I need the side brace for the pelvis of a running robot. Two upright aluminium plates, each 9 mm thick, hang from a deck, and this part ties their side edges together so that they can't rack. Datum is the hip roll axis, x backward, z up. The front plate spans x = -78 to -69 and its edge runs down to z = -30. The rear plate spans x = 68 to 77, and its edge is usable from z = 65 up. The deck's underside is at z = 170.

A drive swings through underneath, so keep everything below z = 60 clear between x = -60 and 60. The cradle that carries it has its front face at x = -68 and swings past the front plate's edge below z = 10, so stay clear of that too. A 15 × 10 mm cable saddle will be bonded to the outer face at x = -18, z = 126.

Running puts about 300 N fore and aft on each side at axis height. It works outdoors in spray. We need 60 a year.

The part lies in one plane and only stiffens, so it is flat 4 mm 7075-T6, laser-cut, tumbled and anodised. At 60 a year that needs no tool.

The 300 N acts 170 mm below the deck. Over the 146 mm between the plates it makes a couple of 300 × 170 / 146 = 350 N. M4 screws of class 12.9 carry it: three into the front edge, at z = -12, 70 and 150, and two into the rear, at 80 and 145. The rear two are the worst loaded. They stand only 65 mm apart and also keep their plate from tilting about the deck, which takes up to 300 × 170 / 65 = 785 N fore and aft; with half of the 350 N that is about 800 N on each. Tightened to 4.5 N m, a 12.9 screw clamps with about 6 kN and holds 900 N at a friction of 0.15. Class 8.8 clamps with about 4 kN and would slip at 600 N. An M4 thread leaves 2.5 mm of metal on each side in a 9 mm edge.

The lower edge arches over the swinging drive and stays above z = 60 there. In front, a rib runs down the plate to z = -26, where it is 13 mm wide, and stiffens its free end. The rib's rear edge, at x = -68.5, passes the cradle with 0.5 mm. The 4.5 mm holes let the brace shift by 0.25 mm, so push it forward while the screws are tightened. The top stops 1 mm under the deck. Windows, slots and round holes take out weight, and the area round x = -18, z = 126 stays whole for the cable saddle.

The part in CadQuery (millimetres):

```python
"""Pelvis cheek. Ties the front plate to the rear one; its round nose runs out in a rib down the front plate's edge. y = 0 is the middle of its thickness."""

import cadquery as cq

CLEARANCE = {2: 2.4, 2.5: 2.9, 3: 3.4, 4: 4.5, 5: 5.5, 6: 6.6, 8: 9}
PELVIS_FRONT = (-78, -69)
PELVIS_REAR = (68, 77)
PELVIS_SIDE = 4
DECK = (170, 178)
CHEEK_HOLES = [(sum(PELVIS_FRONT) / 2, z) for z in (-12, 70, 150)] + [(sum(PELVIS_REAR) / 2, z) for z in (80, 145)]
CHEEK_COMBS, COMB = [(-58, 96), (14, 128), (14, 98)], (4.5, 14, 8)  # groups of three slots: width, length, pitch


def window(u0, u1, v0, v1, r):
    return (
        cq.Workplane("XZ")
        .center((u0 + u1) / 2, (v0 + v1) / 2)
        .rect(u1 - u0, v1 - v0)
        .extrude(PELVIS_SIDE, both=True)
        .edges("|Y")
        .fillet(r)
    )


def discs(across, centres):
    return cq.Workplane("XZ").pushPoints(centres).circle(across / 2).extrude(PELVIS_SIDE, both=True)


stem = sum(PELVIS_FRONT) / 2
# corners of the cheek: x, z, corner radius
outline = [
    (stem - 8, -26, 5),
    (stem + 5, -26, 5),
    (stem + 5, 54, 30),
    (-30, 96, 14),
    (8, 64, 10),
    (PELVIS_REAR[1] + 4, 64, 8),
    (PELVIS_REAR[1] + 4, DECK[0] - 1, 8),
    (-116, DECK[0] - 1, 30),
    (-126, 92, 44),
    (stem - 14, 48, 30),
]
part = cq.Workplane("XZ").polyline([(x, z) for x, z, _ in outline]).close().extrude(PELVIS_SIDE / 2, both=True)
for x, z, r in outline:
    part = part.edges("|Y").edges(cq.selectors.NearestToPointSelector((x, 0, z))).fillet(r)

part = part.cut(discs(CLEARANCE[4], CHEEK_HOLES))
part = part.cut(discs(9, [(-100, 136), (-100, 106), (56, 148), (56, 122), (56, 96)]))
part = part.cut(
    cq.Workplane("XZ")
    .polyline([(-110, 94), (-90, 66), (-84, 84)])
    .close()
    .extrude(PELVIS_SIDE, both=True)
    .edges("|Y")
    .fillet(2.5)
)
part = part.cut(
    cq.Workplane("XZ")
    .pushPoints([(x + k * COMB[2], z) for x, z in CHEEK_COMBS for k in (-1, 0, 1)])
    .slot2D(COMB[1], COMB[0], 90)
    .extrude(PELVIS_SIDE, both=True)
)
part = part.cut(window(-62, -30, 116, 156, 8))
part = part.cut(window(30, 42, 104, 156, 5))

result = part
```
